- Hangs a pneumatic lift with suction cups from the end of a robot gripper.
- Datum: end faces of two parallel beams, at the height of their centrelines.
- Beams: 45 x 45 mm, 155 mm between centres, each with an M12 thread in its end.
- Lift cylinder: hangs upright midway between them, 32 mm out from the end faces. Its top lies 22.5 mm above the datum and has four M5 threads, 26 mm apart across the beams and 20 mm along them.
- Load: about 4 kg; with the lift extended, 13 m/s² brings 34 N m at the bracket.
- Dry hall with carton dust.
- 600 a year, two per robot.

The beam ends are upright and the cylinder's top is level, so a single right-angle bend joins them. The bracket is laser-cut from 6 mm S235, bent, drilled and zinc-plated.

It is 200 mm wide, which covers both beams out to their outer sides. The upright leg is 51 mm high and ends level with the beams' undersides. The level leg reaches 54 mm out and lies on top of the cylinder.

The 34 N m enters the level leg at the M5 screws, not across the full width. Spreading at about 45° from the outer row, it fills 66 mm at the inner row, or 55 mm without the two holes, and bends the leg there to about 103 MPa. S235 yields at 235 MPa. With rows 20 mm apart, two of the M5 screws share 1.7 kN, which is 60 MPa in each.

Two 13.5 mm holes take the M12 screws, and four 5.5 mm holes the M5. The nearest lie 7 mm from the bend, less than twice the sheet's thickness, where bending can pull a hole out of round. So all six are drilled after bending.

The part in CadQuery (millimetres):

```python
"""Lift bracket. X points out along the beams and Z up; the beams' end faces lie at x = 310 and their centrelines at z = -42.5."""

import cadquery as cq

CLEAR = {3: 3.4, 4: 4.5, 5: 5.5, 6: 6.6, 8: 9, 10: 11, 12: 13.5, 16: 17.5, 20: 22, 24: 25}

ADAPTER = (260, 200, 20)
PROFILE = 45
BEAM_L = 620
BEAM_Y = 77.5
BEAM_Z = -ADAPTER[2] - PROFILE / 2
BACK_SCREWS, SCREW = (26, 20), 5
LIFT_X, LIFT_TOP, BRACKET_T = 342, -ADAPTER[2], 6

BRACKET_W, BRACKET_REACH = 2 * BEAM_Y + PROFILE, 54

back, front = BEAM_L / 2, BEAM_L / 2 + BRACKET_REACH
bottom, top = BEAM_Z - PROFILE / 2, LIFT_TOP + BRACKET_T

# A sheet bent square; the inside radius is one thickness.
bracket = (
    cq.Workplane("XZ")
    .polyline([
        (back, bottom),
        (back + BRACKET_T, bottom),
        (back + BRACKET_T, LIFT_TOP),
        (front, LIFT_TOP),
        (front, top),
        (back, top),
    ])
    .close()
    .extrude(BRACKET_W / 2, both=True)
    .edges("<X and >Z")
    .fillet(2 * BRACKET_T)
    .edges(cq.selectors.NearestToPointSelector((back + BRACKET_T, 0, LIFT_TOP)))
    .fillet(BRACKET_T)
)

bracket = (
    bracket
    .copyWorkplane(cq.Workplane("YZ", origin=(back + BRACKET_T, 0, BEAM_Z)))
    .pushPoints([(-BEAM_Y, 0), (BEAM_Y, 0)])
    .hole(CLEAR[12], BRACKET_T)
    .copyWorkplane(cq.Workplane("XY", origin=(LIFT_X, 0, top)))
    .rarray(BACK_SCREWS[1], BACK_SCREWS[0], 2, 2)
    .hole(CLEAR[SCREW], BRACKET_T)
)

result = bracket
```
